- Anchors a wheel's axle screw in the side bar of a moving quilt frame.
- Side bar: steel tube, 30 mm wide and 50 mm high, 3 mm wall, 6 mm corner radius. The axle sits at mid-height and points straight out sideways.
- Axle: shoulder screw with an M10 thread, which reaches 11 mm past the bar's outer face.
- A spacing sleeve with a 30 mm foot is clamped against that face, so the face must be flat.
- The wheel's centre is 32 mm outside the face and carries up to 400 N.
- The bar is welded and then painted.
- 1,200 a year.

A 3 mm wall holds barely two turns of an M10 thread, and the wheel's load puts 400 × 32 = 12.8 N m on it. So the bush passes through the whole tube and is welded into both walls. These are 27 mm apart between their middles and take the moment as a pair of forces of about 470 N.

It is a 30 mm length sawn from 24 mm round S235, the same weldable steel as the tube. Its length equals the tube's width, so both ends can be dressed flush and the sleeve's 30 mm foot bears on bush and tube together.

The M10 thread goes right through and is tapped after welding, so heat can't distort it. The screw engages 11 mm, a little over one diameter, and 7 mm of steel remains round the thread.

CAD program (FreeCAD, mm):

```python
"""Axle bush."""

import FreeCAD as App
import Part
from FreeCAD import Vector

Z = Vector(0, 0, 1)
ORIGIN = Vector(0, 0, 0)
SIDE_W = 30
AXLE_BUSH_D = 24

bush = Part.makeCylinder(AXLE_BUSH_D / 2, SIDE_W, ORIGIN, Z)
bush = bush.cut(Part.makeCylinder(10 / 2, SIDE_W, ORIGIN, Z))

result = bush
Part.show(result)
```
